This part closes the rear of an electric cylinder's barrel and holds the screw's thrust bearings. Distances run along the screw's axis from the face that meets the belt housing, positive towards the rod.

- Barrel: 54 mm square, shoulder at +32. Its 39.96 mm spigot reaches back to +7, with a 3 mm rubber ring of 39.5 mm behind it.
- Bearings: two, 10 × 26 × 8, from −15 to +1. The pair may be ground 0.5 mm short and must still be clamped.
- Clamping ring: M30 × 1, 6.5 mm long, behind the bearings.
- Belt housing: centred by a 40 mm bore, 8 mm long. A pulley turns behind −27.5.
- Four screws on a 38 mm square: heads 10 × 22 mm, ending 0.2 mm below the face; M6 shanks 22 mm long, into barrel threads 18 mm deep.
- Load: 525 N both ways, and 100 N of belt pull across the axis at −33.
- 500 a year.

The bearings, the barrel and the belt housing must share one axis, so this is a turned part. It is cut from square 6061-T6 bar and anodised, with the corner seats milled.

The 26 mm bearing seat is 15 mm deep for a 16 mm pair. The pair stands 1 mm proud, so a pair ground 0.5 mm short is still clamped. A 3 mm shoulder, open to 21.5 mm, takes the pull: 525 N over π × 26 × 3 mm is about 2 MPa. Push goes into the M30 × 1 thread, which ends in a relief.

The rear spigot, 39.96 mm across and 22 mm long, centres the belt housing and leaves 4.8 mm of wall round the relief. The front socket is 28 mm deep, for 25 mm of barrel and 3 mm of rubber.

The screw seats are 22.2 mm deep over a 9.8 mm floor, which leaves 12.2 mm of shank in the barrel. The thinnest wall, 1.6 mm, lies between these seats and the socket.

The part in FreeCAD (millimetres):

```python
"""Rear cap."""

import FreeCAD as App
import Part
from FreeCAD import Vector

PLAY = 0.04  # off a turned or ground diameter that slides in its bore
LEAD_IN = 0.5
EDGE = 0.3
SIDE = 54
CORNER = 6
SPIGOT_D = 40
BACK_SPIGOT_L = 25
ISO_SQUARE = 38  # ISO 15552 size 40: four M6 on this square at each end
ISO_HOLES = [(sx * ISO_SQUARE / 2, sy * ISO_SQUARE / 2) for sx, sy in ((1, 1), (-1, 1), (-1, -1), (1, -1))]
BUMPER_T = 3
BACK_SOCKET_L = BACK_SPIGOT_L + BUMPER_T
CAP_HEAD_L = 22
CAP_SEAT_D, CAP_SEAT_L = 10.5, CAP_HEAD_L + 0.2
REAR_L = 32
REAR_SPIGOT_L = 22
THRUST_D = 26
THRUST_W = 8
THRUST_SEAT = REAR_L - BACK_SOCKET_L - 3
THRUST_PROUD = 1  # of its seat, so that the clamping ring still clamps a pair that is ground 0.5 short
THRUST_BACK = THRUST_SEAT - 2 * THRUST_W
THRUST_SHOULDER_D = 21.5
RING_D = 30
REAR_RELIEF = (RING_D + 0.3, THRUST_BACK + THRUST_PROUD - 1.6, THRUST_BACK + THRUST_PROUD)
REAR_OUT = [(SPIGOT_D - PLAY, -REAR_SPIGOT_L, LEAD_IN), (SPIGOT_D - PLAY, 0)]
REAR_BEARING_IN = [(RING_D, -REAR_SPIGOT_L, EDGE), (RING_D, REAR_RELIEF[2]), (THRUST_D, REAR_RELIEF[2], EDGE), (THRUST_D, THRUST_SEAT), (THRUST_SHOULDER_D, THRUST_SEAT)]
REAR_SOCKET_IN = [(THRUST_SHOULDER_D, REAR_L - BACK_SOCKET_L), (SPIGOT_D, REAR_L - BACK_SOCKET_L), (SPIGOT_D, REAR_L, LEAD_IN)]
METRIC = {2.5: (0.45, 2.9, 4.5, 2), 3: (0.5, 3.4, 5.5, 2.5), 4: (0.7, 4.5, 7, 3), 5: (0.8, 5.5, 8.5, 4), 6: (1, 6.6, 10, 5)}
Z_AXIS = Vector(0, 0, 1)


def chamfered(outline):
    """A closed turned outline as points on the XZ plane, with its chamfers drawn out."""
    corners, points = [Vector(p[0] / 2, 0, p[1]) for p in outline], []
    for k, (p, here) in enumerate(zip(outline, corners)):
        ways = [corners[k - 1], corners[(k + 1) % len(corners)]]
        points += [here + (way - here).normalize() * p[2] for way in ways] if len(p) > 2 else [here]
    return points


def half_section(outside):
    """The face that is revolved about Z: from an outside, solid to the axis."""
    points = chamfered(outside + [(0, outside[-1][1]), (0, outside[0][1])])
    return Part.Face(Part.makePolygon(points + points[:1]))


def bore_section(inside):
    """The room inside a turned bore; a chamfer at either end opens outwards."""
    (d0, z0, *c0), *middle, (d1, z1, *c1) = inside
    first = [(d0 + 2 * c0[0], z0), (d0, z0 + c0[0])] if c0 else [(d0, z0)]
    last = [(d1, z1 - c1[0]), (d1 + 2 * c1[0], z1)] if c1 else [(d1, z1)]
    return half_section(first + middle + last)


def cap_block():
    block = Part.makeBox(SIDE, SIDE, REAR_L, Vector(-SIDE / 2, -SIDE / 2, 0))
    uprights = [e for e in block.Edges if abs(e.CenterOfMass.z - REAR_L / 2) < 1e-4]
    block = block.makeFillet(CORNER, uprights)
    rims = [e for e in block.Edges if min(abs(e.CenterOfMass.z), abs(e.CenterOfMass.z - REAR_L)) < 1e-4]
    return block.makeChamfer(EDGE, rims)


cap = cap_block()
cap = cap.fuse(half_section(REAR_OUT).revolve(Vector(0, 0, 0), Z_AXIS, 360)).removeSplitter()
cap = cap.cut(bore_section(REAR_BEARING_IN + REAR_SOCKET_IN).revolve(Vector(0, 0, 0), Z_AXIS, 360))

relief_d, relief_z0, relief_z1 = REAR_RELIEF
cap = cap.cut(Part.makeCylinder(relief_d / 2, relief_z1 - relief_z0, Vector(0, 0, relief_z0)))

for x, y in ISO_HOLES:
    cap = cap.cut(Part.makeCylinder(CAP_SEAT_D / 2, CAP_SEAT_L, Vector(x, y, 0)))
    cap = cap.cut(Part.makeCylinder(METRIC[6][1] / 2, REAR_L + 1, Vector(x, y, 0)))

result = cap.removeSplitter()
Part.show(result)
```
